At each end of a slide rule a pair of braces, front and back, ties two fixed bars together across the moving slide. This one serves at the front right and, turned over, at the back left, so 100,000 are needed yearly.

Datum: the rule's end edge and centre line.
- Fixed bars: outer edges at ±15.5 mm, inner edges at ±7 mm.
- Slide: 13.92 mm wide, flush with the bars. It must pass freely under the brace, and a fingertip must reach its end to push it.
- Two 2.5 mm rivets, 3.1 and 9.4 mm from the end, 11 mm above the centre line.
- A post, 6.25 mm from the end and 11.5 mm below. At the front its plain 4.0 mm tip must locate; at the back its 4.18 mm knurl must grip. A screw clamps here with 500 N.
- A spring pocket in the lower bar, 1.4 to 12.4 mm from the end and 7 to 8.6 mm below, whose spring the brace must keep in.

The cursor needs everything beyond 14 mm from the end.

The brace has to be flat on the bars yet clear of the slide, so it is stamped from one thickness of sheet with a raised bridge. Aluminium 5052-H32, 1.2 mm thick, takes the forming. The bridge rises 0.5 mm, with bends rounded at 1.5 mm. The rise starts about 8.4 mm from the centre line, which still leaves 0.39 mm over the slide's edges.

A width of 12.5 mm just covers the spring pocket's length and stays inside the 14 mm allowed. The finger notch is 15.4 mm wide, more than the slide, and 6.5 mm deep in the middle; 6 mm of bridge remains to tie the bars. The notch's side uncovers at most 0.7 mm of the pocket, too little to let the spring out.

The rivet holes are 2.6 mm. The post's hole is 4.1 mm, which locates the plain tip with 0.05 mm a side and grips the knurl by 0.08 mm. The outer corners have a 2.5 mm radius for the hand. Nineteen grooves, 0.08 mm deep, run across the bridge.

The model, in CadQuery:

```python
"""Right brace. x = 0 is the middle of its width, so the rule's end edge is at x = 6.25; y = 0 is the rule's centre line, and the brace lies on the bars at z = 0."""

import cadquery as cq

WIDTH = 31
THICK = 2.5
END_R = 2.5
BRACE_W, BRACE_T, BRACE_INNER_R = 12.5, 1.2, 0.8
NOTCH_W, NOTCH_SIDE, NOTCH_DEPTH, NOTCH_R = 15.4, 4.5, 6.5, 0.6
FOOT_Y, BRIDGE_Y, BRIDGE_RISE, JOGGLE_R = 8.2, 6.6, 0.5, 1.5
RIBS, RIB_PITCH, RIB_R, RIB_DEPTH = 19, 0.65, 0.5, 0.08
STACK = THICK + 2 * BRACE_T
RIVET_HOLE = 2.6
RIVET_Y, RIVET_PITCH = 11, 6.3
POST_Y = -11.5
POST_HOLE = 4.1


def brace_outline(hand):
    """The finger notch opens toward +x (hand 1) or -x (hand -1)."""
    end = hand * BRACE_W / 2
    side = end - hand * NOTCH_SIDE
    notch = (
        cq.Workplane("XY")
        .moveTo(side, NOTCH_W / 2)
        .lineTo(end, NOTCH_W / 2)
        .lineTo(end, -NOTCH_W / 2)
        .lineTo(side, -NOTCH_W / 2)
        .threePointArc((end - hand * NOTCH_DEPTH, 0), (side, NOTCH_W / 2))
        .close()
        .extrude(STACK, both=True)
    )
    return (
        cq.Workplane("XY")
        .rect(BRACE_W, WIDTH)
        .extrude(STACK, both=True)
        .edges("|Z")
        .filter(lambda e: e.Center().x * hand > 0)
        .fillet(END_R)
        .edges("|Z")
        .filter(lambda e: e.Center().x * hand < 0)
        .fillet(BRACE_INNER_R)
        .cut(notch)
        .edges("|Z")
        .filter(lambda e: abs(e.Center().y) < FOOT_Y)
        .fillet(NOTCH_R)
    )


def brace_strip(width, length):
    """Strip with the raised, ribbed bridge."""
    half = [(BRIDGE_Y, BRIDGE_RISE), (FOOT_Y, 0), (length / 2, 0)]
    under = [(-y, z) for y, z in reversed(half)] + half
    strip = (
        cq.Workplane("YZ")
        .polyline(under + [(y, z + BRACE_T) for y, z in reversed(under)])
        .close()
        .extrude(width / 2, both=True)
        .edges("|X")
        .filter(lambda e: abs(e.Center().y) < RIVET_Y)
        .fillet(JOGGLE_R)
    )
    groove = (
        cq.Workplane("YZ")
        .center(0, BRIDGE_RISE + BRACE_T + RIB_R - RIB_DEPTH)
        .circle(RIB_R)
        .extrude(width / 2, both=True)
    )
    # neighbouring grooves overlap above the strip, so each is cut on its own
    for i in range(RIBS):
        strip = strip.cut(groove.translate((0, (i - (RIBS - 1) / 2) * RIB_PITCH, 0)))
    return strip


hand = 1

plate = (
    brace_strip(2 * BRACE_W, 2 * WIDTH)
    .intersect(brace_outline(hand))
    .copyWorkplane(cq.Workplane("XY", origin=(0, 0, STACK)))
    .pushPoints([(s * RIVET_PITCH / 2, RIVET_Y) for s in (-1, 1)])
    .hole(RIVET_HOLE)
    .pushPoints([(0, POST_Y)])
    .hole(POST_HOLE)
)

result = plate
```
